A robot's MIG torch is gripped in a slit insulating sleeve, and this piece ties the sleeve to a bracket. The torch must come out for service and return to the same place.

Datum: the bracket's flat front face, 24 mm wide (x = 0), and the top of the torch's 44 mm nut (z = 0).

- Torch axis upright at x = 30 mm. Sleeve 34.96 mm outside, its slit away from the bracket.
- The torch handle's collar rests at z = 34 mm.
- Two M5 screws come through the bracket on its centre line at z = 7 and 19 mm, and enter by 7 mm.
- Two 4 mm spring pins stand 6 mm out of the bracket: y = 7, z = 28 and y = −7, z = 13 mm.
- A 4 mm key pin enters square to the torch from +y at z = 17 mm.
- Load: 98 N in any direction at the nozzle, 278 mm below the datum.
- 400 a year, in a welding shop.

The torch has to be released and gripped again without shifting, so I use a split block: a 35 mm bore with a 2 mm slit, closed by two M5 screws through 11 mm ears. One ear is drilled and the other tapped, so no nuts are needed. The key pin's hole fixes the torch's angle.

It is milled from 6061 bar and anodised. The height is 34 mm, to fill the space between nut and collar. The body is 46 mm wide, which leaves 5.5 mm beside the bore, and narrows to the bracket's 24 mm at its back.

Pushed at the nozzle, the clamp pries about its lower edge with 98 × 0.278 = 27 N m. The upper bracket screw then takes 27,200 × 19 / (7² + 19²) = 1.3 kN, which M5 bears. The pins take the shear.

The weak spot is behind those two threads: the drill's tip stops 0.8 mm short of the bore, so its depth must be held.

The part in build123d (millimetres):

```python
"""Torch clamp. x and z count from the axis and face of the robot's tool flange; the brief's datum lies at x = 95, z = -180."""

from math import dist
from typing import NamedTuple
from build123d import *

PITCH = {2: 0.4, 3: 0.5, 4: 0.7, 5: 0.8, 6: 1.0, 8: 1.25}
CLEAR = {2: 2.4, 3: 3.4, 4: 4.5, 5: 5.5, 6: 6.6, 8: 9}
PIN_D = 4  # ISO 8752
BRACKET_PIN = 12
BRACKET_W = 24
TORCH_X = 125
CLAMP_Z = (-180, -146)
CLAMP_W = 46
CLAMP_EAR = 35
SLEEVE_D = 35
OVER = Rot(180, 0, 0)


def chamfered(points):
    """(diameter, z) corners; a third number is the chamfer of that corner."""
    out = []
    for before, p, after in zip([points[-1], *points], points, [*points[1:], points[0]]):
        for q in (before, after) if len(p) > 2 else ():
            f = p[2] / dist((p[0] / 2, p[1]), (q[0] / 2, q[1]))
            out.append((p[0] + (q[0] - p[0]) * f, p[1] + (q[1] - p[1]) * f))
        if len(p) == 2:
            out.append(p)
    return out


def section(points, at=Location()):
    """The half section of a round piece, from (diameter, z) corners."""
    return at * Face(Wire.make_polygon([(d / 2, 0, z) for d, z in chamfered(points)]))


class Holes(NamedTuple):
    """Like holes. kind: drill, ream or tap; sink: countersink's diameter; counter: counterbore's diameter and depth."""

    at: list
    d: float
    depth: float
    kind: str = "drill"
    blind: bool = False
    sink: float = 0
    counter: tuple = ()
    fine: float = 0

    @property
    def pitch(self):
        return self.fine or PITCH[self.d]

    @property
    def drill_d(self):
        return self.d - self.pitch if self.kind == "tap" else self.d - 0.1 * (self.kind == "ream")

    @property
    def drill_depth(self):
        return self.depth + self.blind * (2.5 * self.pitch if self.kind == "tap" else 0.5 * (self.kind == "ream"))


def drill(patterns):
    """Cuts the holes in the piece that is being built."""
    for h in patterns:
        mouth = [(h.d, 0.3)]
        if h.sink:
            mouth = [(h.sink + 0.6, 0.3), (h.d, (h.d - h.sink) / 2)]
        if h.counter:
            mouth = [(h.counter[0], 0.3), (h.counter[0], -h.counter[1]), (h.d, -h.counter[1])]
        floor = [(0, -h.depth)]
        if h.blind:
            floor = [(h.drill_d, -h.depth), (h.drill_d, -h.drill_depth)] * (h.kind != "drill") + [(0, -h.drill_depth - 0.3 * h.drill_d)]
        with Locations(*h.at):
            add(Solid.revolve(section([(0, 0.3), *mouth, (h.d, -h.depth), *floor]), 360, Axis.Z), mode=Mode.SUBTRACT)


CLAMP_FACE = TORCH_X - CLAMP_W / 2 - 7
CLAMP_ROWS = (CLAMP_Z[0] + 7, CLAMP_Z[0] + 19)
CLAMP_PINS = [Pos(CLAMP_FACE, y, z) * Rot(0, 90, 0) for y, z in ((7, CLAMP_Z[1] - 6), (-7, sum(CLAMP_ROWS) / 2))]
SLIT = 2
TORCH_KEY = Pos(0, CLAMP_W / 2, sum(CLAMP_Z) / 2) * Rot(-90, 0, 0)  # a pin through clamp and sleeve into the torch's keyway


def pin_holes(places, turn=Location()):
    return Holes([at * turn for at in places], PIN_D, BRACKET_PIN / 2 + 0.5, blind=True)


def torch_clamp_holes():
    ears = [Pos(TORCH_X + CLAMP_EAR - 6.5, 0, z) * Rot(90, 0, 0) for z in (CLAMP_Z[0] + 8, CLAMP_Z[1] - 8)]
    return [Holes([Pos(CLAMP_FACE, 0, z) * Rot(0, -90, 0) for z in CLAMP_ROWS], 5, 8.4, "tap", blind=True),
            Holes([at * Pos(0, 0, BRACKET_W / 2) for at in ears], CLEAR[5], BRACKET_W / 2),
            Holes([at * OVER * Pos(0, 0, BRACKET_W / 2) for at in ears], 5, BRACKET_W / 2, "tap"),
            pin_holes(CLAMP_PINS, OVER),
            Holes([Pos(TORCH_X, 0, 0) * TORCH_KEY], PIN_D, (CLAMP_W - SLEEVE_D) / 2 + 1)]


def torch_clamp_sketch():
    w, ear = CLAMP_W / 2, BRACKET_W / 2
    side = [(CLAMP_FACE, ear), (TORCH_X - 12, w), (TORCH_X + 9, w), (TORCH_X + 20, ear), (TORCH_X + CLAMP_EAR, ear)]
    with BuildSketch(Plane.XY.offset(CLAMP_Z[0])) as outline:
        Polygon(*[(x, -y) for x, y in side], *side[::-1], align=None)
        fillet(vertices().group_by(Axis.X)[3], 9)
    return outline.sketch


with BuildPart() as clamp:
    extrude(torch_clamp_sketch(), CLAMP_Z[1] - CLAMP_Z[0])
    with BuildSketch(Plane.XY.offset(CLAMP_Z[0])):
        with Locations((TORCH_X, 0)):
            Circle(SLEEVE_D / 2)
            Rectangle(CLAMP_EAR, SLIT, align=(Align.MIN, Align.CENTER))
    extrude(amount=CLAMP_Z[1] - CLAMP_Z[0], mode=Mode.SUBTRACT)
    drill(torch_clamp_holes())

result = clamp.part
```
